We hang an acoustic release from a rope that passes round a 14 mm stainless 316 bar above its head. Two of these legs, facing each other, join bar and head.

Measure from the middle of the head's flat top. The bar's axis is 108 mm up and runs along x. Each leg has two M6 threads in the aluminium head, at x 30, y ±11. A transducer, 32 mm across and 48 high, stands in the middle, and needs open water round it. A vent and a plug, up to 22 mm across, stand at y ±36. Stay within the 140 mm collar round the head.

An anchor snatched on deck pulls 2,450 N, so 1,225 N a leg. Sea water, bumps, wet rope. Twelve a year.

The leg has to start wide at its bolts, clear the transducer and end close together at the bar. A strap does that: 6 mm 316 plate, laser-cut and bent once. It welds to the 316 bar, and no forging or casting pays at twelve a year.

The foot turns inward under the leg, from x 54 to 21, with two 6.6 mm holes. The strap rises from 54 mm out and leans in by 17.6° to 16 mm at its top, 120 mm up. It is 44 mm wide at the foot, which keeps it between the vent and the plug, and tapers to 22 mm at the bar, so it hides less of the water from the transducer.

Tension at the top is only 1,225 / (22 x 6) = 9 MPa. The foot is the weak place, and sets the plate's thickness. In 5 mm plate, 1,225 N x 20.6 mm = 25 N m on 128 mm³ between the holes is 197 MPa. That is just inside 316's yield of about 205, but the 4% left is too little: a rope off the bar's middle can use it up, and a proof load much above the snatch would bend the foot. So the plate is 6 mm: 1,225 N x 19.9 mm = 24.4 N m on 185 mm³ is 132 MPa. The bar's designer is asked for a bar 27.0 mm long on its axis, which is 2.1 mm shorter than 5 mm legs would take. The finished bail should still be proof-loaded, to 1.25 times the snatch: 3,060 N, or 165 MPa in the foot.

The model, in CadQuery:

```python
"""Bail leg. A tapered strap that leans over the transducer, its foot turned in."""

import math
import cadquery as cq

BAIL_T, BAIL_R, BAIL_H, BAIL_SPAN, BAIL_CROWN, BAIL_TOE = 6, 5, 120, 54, 16, 21
BAIL_W = 44
BAIL_CROWN_W = 22
BAIL_BOLT = (30, 11)
CLEARANCE = {3: 3.4, 4: 4.5, 5: 5.5, 6: 6.6, 8: 9, 10: 11}

BAIL_LEAN = math.atan2(BAIL_SPAN - BAIL_CROWN, BAIL_H)
BAIL_TAPER = (12, BAIL_H - 12)  # the strap narrows between these heights
BAIL_FOOT_HOLES = [(BAIL_BOLT[0], side * BAIL_BOLT[1]) for side in (-1, 1)]

knee = BAIL_T * math.tan((math.pi / 2 + BAIL_LEAN) / 2)
tip = (BAIL_CROWN - BAIL_T * math.cos(BAIL_LEAN), BAIL_H - BAIL_T * math.sin(BAIL_LEAN))
section = [(BAIL_TOE, BAIL_T), (BAIL_TOE, 0), (BAIL_SPAN, 0), (BAIL_CROWN, BAIL_H), tip, (BAIL_SPAN - knee, BAIL_T)]
widths = [(BAIL_W / 2, -1), (BAIL_W / 2, BAIL_TAPER[0]), (BAIL_CROWN_W / 2, BAIL_TAPER[1]), (BAIL_CROWN_W / 2, BAIL_H + 1)]

strap = (
    cq.Workplane("XZ")
    .polyline(section).close()
    .extrude(BAIL_W, both=True)
    .edges(cq.selectors.NearestToPointSelector((BAIL_SPAN, 0, 0))).fillet(BAIL_R + BAIL_T)
    .edges(cq.selectors.NearestToPointSelector((BAIL_SPAN - knee, 0, BAIL_T))).fillet(BAIL_R)
)
outline = (
    cq.Workplane("YZ")
    .polyline(widths + [(-y, z) for y, z in reversed(widths)]).close()
    .extrude(BAIL_SPAN)
)
foot_holes = cq.Workplane("XY").pushPoints(BAIL_FOOT_HOLES).circle(CLEARANCE[6] / 2).extrude(BAIL_T)

result = strap.intersect(outline).cut(foot_holes)
```
